- Turned by the fingers to raise one corner of a training frame; 4,000 a year.
- It is fixed to the top of a levelling screw and moves up and down with it. The screw's plain end is 6 mm across and 8.5 mm long above a shoulder.
- A 3 x 12 mm spring pin crosses that end 4 mm above the shoulder.
- It works in a window of the foot, 41.6 mm wide at the screw's axis and 17 mm high, and must leave at least 7 mm of travel. Meeting the window's floor ends the adjustment.
- Turning takes up to 0.75 Nm with a user on the frame.
- Dust and sweat, indoors.

At 0.75 Nm the fingers need as large a rim as the window allows. A 40 mm wheel brings the force down to 0.75 / 0.02 = 38 N and leaves 0.8 mm each side. Twenty shallow flutes give grip. A height of 9 mm leaves 8 mm of travel.

Four thousand a year justify a mould, and PA6 is tough and does not rust. The underside is cored 6 mm deep, leaving a 3 mm web, a rim and a 12 mm hub, so no section is thick enough to sink badly. The drafted bore starts at 6.2 mm.

The hub is as wide as the spring pin is long. The 3 mm cross hole is drilled after moulding, in through the rim on one side and on through the hub, which saves a slide in the mould and lets the pin be driven from outside.

CAD program (OpenSCAD, mm):

```openscad
// Thumbwheel.

$fn = 96;

CROSS_PIN_D = 3;  // spring pin ISO 8752
CROSS_PIN_L = 12;
SLIP = 0.2;
DRAFT = 0.6;
WHEEL_D = 40;
WHEEL_H = 9;
FOOT_TOP_D = 6;
FOOT_PIN_AT = 4;
KNOB_WALL = 3;

eps = 0.01;

// Round with radius r at z = 0, narrowing upwards by the taper angle.
// below and above lengthen it along the same slope.
module drafted(r, height, taper, below = 0, above = 0) {
    translate([0, 0, -below])
        cylinder(
            h = below + height + above,
            r1 = r + below * tan(taper),
            r2 = r - (height + above) * tan(taper)
        );
}

module fluted(d, height, flutes, flute_d) {
    difference() {
        drafted(d / 2, height, DRAFT);
        for (i = [0 : flutes - 1])
            rotate((i + 0.5) * 360 / flutes)
                translate([d / 2 + flute_d / 4, 0, 0])
                    drafted(flute_d / 2, height, -DRAFT, below = eps, above = eps);
    }
}

// Cores a knob from below, leaving a skirt and a hub.
module knob_hollow(d, height, bore) {
    depth = height - KNOB_WALL;
    difference() {
        drafted(d / 2 - KNOB_WALL - 1, depth, DRAFT, below = eps);
        drafted(bore / 2 + KNOB_WALL, depth, -DRAFT, below = 2 * eps, above = eps);
    }
}

module foot_hole() {
    drafted((FOOT_TOP_D + SLIP) / 2, WHEEL_H, -DRAFT, below = eps, above = eps);
}

module pin_hole() {
    translate([-WHEEL_D / 2 - eps, 0, FOOT_PIN_AT])
        rotate([0, 90, 0])
            cylinder(h = (WHEEL_D + CROSS_PIN_L) / 2 + 2 + eps, d = CROSS_PIN_D);
}

difference() {
    fluted(WHEEL_D, WHEEL_H, 20, 4);
    knob_hollow(WHEEL_D, WHEEL_H, FOOT_TOP_D);
    foot_hole();
    pin_hole();
}
```
